A smoke purifier pulls air up through a stack of round filters. We need the piece under the stack that brings air from a hose to the lowest filter's whole face.

The filter's sealing rim is 150 outside and 134 inside, with a foam gasket under it. From below comes a brass nipple with a shank 20 across and 8 long, on the stack's axis. Three M6 tie rods pass at 76°, 256° and 346° on a 163 circle. Tubes 12 across sit on them above and below the part, and clamp it. At 166° on the same circle stands a loose tube, 7 mm bore, without a rod; an M6 x 20 screw from below must locate its foot by about 4 mm.

The air is under 50 °C, with suction up to 6 kPa. It must not leak. 150 a year.

Everything here lies round one axis except four holes, so the part is turned from 6061 bar and then drilled. At 150 a year a casting pattern would save little on so plain a disc.

The disc is 186 across, which leaves 5.5 mm outside the 12 mm tubes. It is 16 thick, so an M6 x 20 screw driven through its thread at 166° stands out by the 4 mm that locates the loose tube.

A recess 134 across and 8 deep spreads the air under the filter. It is as wide as the filter's own opening, so the rim outside it stays flat and whole for the gasket. The 8 mm floor left below matches the nipple's shank, which is bonded into a 20.1 bore.

Suction pulls on the recess with 6 kPa × 0.0141 m² = 85 N, which an 8 mm floor does not notice. The rods pass through 6.6 holes.

The model, in build123d:

```python
"""Filter plenum."""

import math
from build123d import *

CLEAR = {2: 2.4, 2.5: 2.9, 3: 3.4, 4: 4.5, 5: 5.5, 6: 6.6, 8: 9, 10: 11, 12: 13.5}  # clearance holes
LEAD = 0.5  # lead-in chamfers
SPIGOT = 20
FILTER_BORE = 134
PLENUM_HIGH = 16
TIE_CIRCLE = 163
TIE_ANGLES = (76, 256, 346)
KEEPER_ANGLE = 166
LID_D = 186


def polar(radius, count, start=0):
    """Places on a bolt circle."""
    return [(radius * math.cos(a), radius * math.sin(a)) for a in (math.radians(start + k * 360 / count) for k in range(count))]


def half_section(*points):
    """A sketch to revolve about Z, through (radius, z); a third number chamfers that corner."""
    outline = []
    for before, here, after in zip(points[-1:] + points[:-1], points, points[1:] + points[:1]):
        corner = Vector(*here[:2])
        if len(here) == 2:
            outline.append(corner)
        else:
            outline += [corner + (Vector(*other[:2]) - corner).normalized() * here[2] for other in (before, after)]
    with BuildSketch(Plane.XZ) as section:
        with BuildLine():
            Polyline(*outline, close=True)
        make_face()
    return section.sketch


def tie_rods():
    return [polar(TIE_CIRCLE / 2, 1, angle)[0] for angle in TIE_ANGLES]


def keeper_pegs():
    return polar(TIE_CIRCLE / 2, 1, KEEPER_ANGLE)


r, floor = LID_D / 2, PLENUM_HIGH / 2
with BuildPart() as plenum:
    revolve(half_section((SPIGOT / 2 + 0.05, 0), (r, 0, 1), (r, PLENUM_HIGH, 1), (FILTER_BORE / 2, PLENUM_HIGH, LEAD), (FILTER_BORE / 2, floor), (SPIGOT / 2 + 0.05, floor)), Axis.Z)
    with Locations(*tie_rods()):
        Hole(CLEAR[6] / 2)
    with Locations(*keeper_pegs()):
        Hole(3)

result = plenum.part
```
